A robot's control cabinet stands on a steel deck of 480 x 530 mm and needs a floor that ties its frame together. Sheet skins slip round it, 512 x 837 mm inside with 88.5 mm corners; four flat-bar uprights, 40 x 10 mm, stand 133 mm to each side with outer faces 418.5 mm from the middle. A lifting column stands on it, and its eight M8 bolts pass through to the deck 30 and 90 mm to each side, 93 and 247 mm behind the middle. M6 threads in the deck lie at 220 x 235 mm in each quarter, and M5 threads at the middle and 180 mm to each side. Shell screws with 11.2 mm heads, at 212 x 110 mm, must come out from above, and cables pass through 160 x 70 mm with 15 mm corners, 215 mm ahead, where one rubber trim covers the edges of deck and floor. Someone may press down on one end of the cabinet with 300 N. Yearly need: 50.

Most of this floor lies flat on the deck, so it is the overhanging ends that work in bending. From the deck's edge to an upright is about 148 mm; 300 N there gives 44 N m. Over the full width of a 4 mm plate that is 33 MPa, which S235 takes easily. It also welds well to the uprights.

The outline is 511 x 836 mm with 88 mm corners. That leaves 0.5 mm all round, so the skins slip on, yet bear on the plate when someone pushes them.

Every hole is a plain clearance hole, as the threads are in the deck. Four 14 mm holes let the shell screws out without lifting the cabinet. The plate is laser-cut, its outer edges get a 0.3 mm chamfer on the router because hands meet them, and it is powder-coated after welding.

CAD program (build123d, mm):

```python
"""Cabinet floor. z = 0 is the ground, 240 below the plate's underside; x = y = 0 is the cabinet's middle, and the front lies at -y."""

from build123d import *

CLEAR = {3: 3.4, 4: 4.5, 5: 5.5, 6: 6.6, 8: 9, 10: 11}
EDGE_BREAK = 0.3  # on the cut edges that a hand meets
BASE_H = 240
SHELL_SCREW = (212, 110)
CABINET_W = 515
CABINET_L = 840
CABINET_R = 90
SKIN_T = 1.5
PLATE_T = 4
FLOOR_SCREWS = [(sx * 220, sy * 235) for sx in (-1, 1) for sy in (-1, 1)]
DUCT_AT, DUCT = (0, -215), (160, 70)  # the cable way through deck and floor
PANEL_Y = -22
PANEL_FLANGE = 36
PANEL_SCREWS_X = (-180, 0, 180)
COLUMN_Y = 170
COLUMN_BOLTS = [(x, sy * 77) for sy in (-1, 1) for x in (-90, -30, 30, 90)]
CUT = Mode.SUBTRACT


def quarters(points):
    return [(sx * x, sy * y) for x, y in points for sx in (-1, 1) for sy in (-1, 1)]


def cabinet_outline(inset):
    with BuildSketch() as outline:
        RectangleRounded(CABINET_W - 2 * inset, CABINET_L - 2 * inset, CABINET_R - inset)
    return outline.sketch


def panel_screws(z):
    return [Pos(x, PANEL_Y + PANEL_FLANGE - 14, z) for x in PANEL_SCREWS_X]


with BuildPart() as floor:
    with BuildSketch(Plane.XY.offset(BASE_H)):
        add(cabinet_outline(SKIN_T + 0.5))
        with Locations(DUCT_AT):
            RectangleRounded(*DUCT, 15, mode=CUT)
        with Locations(*((x, y + COLUMN_Y) for x, y in COLUMN_BOLTS)):
            Circle(CLEAR[8] / 2, mode=CUT)
        with Locations(*FLOOR_SCREWS):
            Circle(CLEAR[6] / 2, mode=CUT)
        with Locations(*panel_screws(0)):
            Circle(CLEAR[5] / 2, mode=CUT)
        with Locations(*quarters([SHELL_SCREW])):
            Circle(7, mode=CUT)  # the shells' screws come out through these
    extrude(amount=PLATE_T)
    chamfer([edge for face in floor.faces().filter_by(Plane.XY) for edge in face.outer_wire().edges()], EDGE_BREAK)

result = floor.part
```
